A sprung flap across a stacker's fork heels senses the pallet. Beyond each fork, something must carry the flap's hinge block and its spring, and stop the flap when it is pressed home.

Datum: the rear edge and outer face of an upright flat bar, 50 mm deep, to which the part is fixed. Heights are from the fork's top.

- Hinge block: 12 mm thick and 27 mm long, its foot at 113 mm, its front 60 mm ahead, its outer face 80 mm out.
- The pressed flap rests 60 mm ahead, at 10 mm height.
- Spring: 12 mm in diameter and 89 mm long when fitted, lying fore and aft at 30 mm height and 40 mm out. Its front end meets the free flap 93 mm ahead. An 8 mm pin guides its rear end.
- The free flap's ear rests 0 to 10 mm ahead, at 113 mm height.
- Knocks from pallets.
- 300 a year.

The spring decides the form. It is 89 mm long, and only 93 mm lie between the datum and the free flap, so it has to start almost at the rear edge and pass through the part. A box tube does that: the spring sits on the inside of the 4 mm rear wall and leaves through the front one.

The tube is 80 × 60 × 4 mm and stands upright, sawn to 103 mm. Its 60 mm depth puts the front wall where the pressed flap must stop, and its foot at 10 mm is the edge that the flap meets. The upper end at 113 mm carries the hinge block, and its rear rim stops the free flap's ear. The 80 mm width reaches out under both.

Two holes are drilled on the spring's axis. The front one is 20 mm, which leaves 4 mm round the spring. The rear one is 8 mm and takes the guide pin. Closed mild steel tube stands knocks better than a folded bracket of the same wall.

CAD program (build123d, mm):

```python
"""Wing: the box tube beyond a fork.

x = y = 0 is the middle of the tube, 40 mm out and 30 mm ahead of the brief's datum; +y points ahead, and z is the height from the fork's top.
"""

from build123d import *

SIDES = (-1, 1)
CUT = Mode.SUBTRACT
UP = (Align.CENTER, Align.CENTER, Align.MIN)
WING_W, WING_D, WING_T, WING_FOOT, WING_TOP = 80, 60, 4, 10, 113
PIVOT_D = 8
SPRING_Z = 30
SPRING_HOLE = 20
ALONG_Y = {side: Rot(-side * 90, 0, 0) for side in SIDES}  # turns z toward -y or +y


def boss(d, z0, z1, points=((0, 0),), at=Location(), mode=Mode.ADD):
    """Round bosses, or with mode=CUT holes, along the z of a place."""
    with Locations(*[at * Pos(x, y, z0) for x, y in points]):
        Cylinder(d / 2, z1 - z0, align=UP, mode=mode)


def holes(d, z0, z1, points=((0, 0),), at=Location()):
    boss(d, z0, z1, points, at, CUT)


def box_tube(w, h, wall):
    with BuildSketch(mode=Mode.PRIVATE) as section:
        RectangleRounded(w, h, 1.5 * wall)
        RectangleRounded(w - 2 * wall, h - 2 * wall, 0.5 * wall, mode=CUT)
    return section.sketch


with BuildPart() as part:
    extrude(Plane.XY.offset(WING_FOOT) * box_tube(WING_W, WING_D, WING_T), WING_TOP - WING_FOOT)
    holes(SPRING_HOLE, 0, WING_D, at=Pos(0, 0, SPRING_Z) * ALONG_Y[1])
    holes(PIVOT_D, 0, WING_D, at=Pos(0, 0, SPRING_Z) * ALONG_Y[-1])

result = part.part
```
